Two nested compression springs pull a robot's arm upward through a rod. This part passes their force to the rod's rear end. Measure along the rod from the outer spring's seat, forward positive.

- Outer spring: 288 mm outside, 30 mm wire, up to 18 kN.
- Inner spring: 212 mm outside, 23 mm wire, up to 13 kN; its seat lies at +25.
- The springs must stay centred and never rub on each other.
- Rod: 50 mm, its end at +4, with an M20 thread on its axis.
- It moves about 260 mm in a housing at least 304 mm wide, without touching it.
- Behind, when the piston is furthest back, a floor at −33 with a 96 mm opening; in the opening a cover at −53.
- Greasy, closed space; 300 pieces a year.

Everything here is round about one axis, so the piece is turned from C45. Two steps centre the springs: 225 mm for the outer one and 163 for the inner, each 25 mm high and 3 mm smaller than the coil's inside, with a 3 mm chamfer to lead it on.

The rim is 272 mm across. That reaches past the middle of the outer wire, at 258 mm, and leaves 16 mm to the housing on each side.

The rod's end sits in a socket 8 mm deep, which keeps it square. An M20 screw from behind holds it through a 28 mm floor. The screw's head stands 20 mm behind the rear face at −24, so it enters the opening and stops 9 mm short of the cover. In front a 135 mm recess takes out metal that would only add weight.

The part in FreeCAD (millimetres):

```python
"""Balancer piston. Z points forward along the rod; z = 0 is the floor of the recess, 12 mm in front of the outer spring's seat."""

import FreeCAD as App
import Part
from FreeCAD import Vector

ROD_D = 50
PISTON_D = 272
PISTON = 36
PISTON_RIM = 24
PISTON_RECESS = 135
# outside, wire, active coils, free length
OUTER_SPRING, INNER_SPRING = (288, 30, 8, 680), (212, 23, 10, 640)  # of opposite hands, with ground ends
SPIGOT, SPIGOT_PLAY, SPIGOT_LEAD = 25, 3, 3


def chamfered(profile):
    """The half section of (diameter, z) corners; a third number is that corner's chamfer."""
    points = []
    for before, (d, z, *broken), after in zip(profile[-1:] + profile, profile, profile[1:] + profile[:1]):
        corner = Vector(d / 2, 0, z)
        if broken:
            for p in (before, after):
                points.append(corner + (Vector(p[0] / 2, 0, p[1]) - corner).normalize() * broken[0])
        else:
            points.append(corner)
    return points


def turned(profile):
    points = chamfered(profile)
    face = Part.Face(Part.makePolygon(points + points[:1]))
    return face.revolve(Vector(0, 0, 0), Vector(0, 0, 1), 360)


SPIGOTS = [outside - 2 * wire - SPIGOT_PLAY for outside, wire, coils, free in (OUTER_SPRING, INNER_SPRING)]


def spring_seats(z, way):
    """The two spigots that centre the nested springs, from the outer seat at z inward."""
    return [corner for k, d in enumerate(SPIGOTS) for corner in ((d, z + way * k * SPIGOT), (d, z + way * (k + 1) * SPIGOT, SPIGOT_LEAD))]


PISTON_SEAT = PISTON_RIM - PISTON
PISTON_PROFILE = [
    (22, -PISTON),
    (PISTON_D, -PISTON, 2),
    (PISTON_D, PISTON_SEAT, 1),
    *spring_seats(PISTON_SEAT, 1),
    (PISTON_RECESS, PISTON_SEAT + 2 * SPIGOT, 1),
    (PISTON_RECESS, 0),
    (ROD_D, 0, 1),
    (ROD_D, -8),
    (22, -8),
]

result = turned(PISTON_PROFILE)
Part.show(result)
```
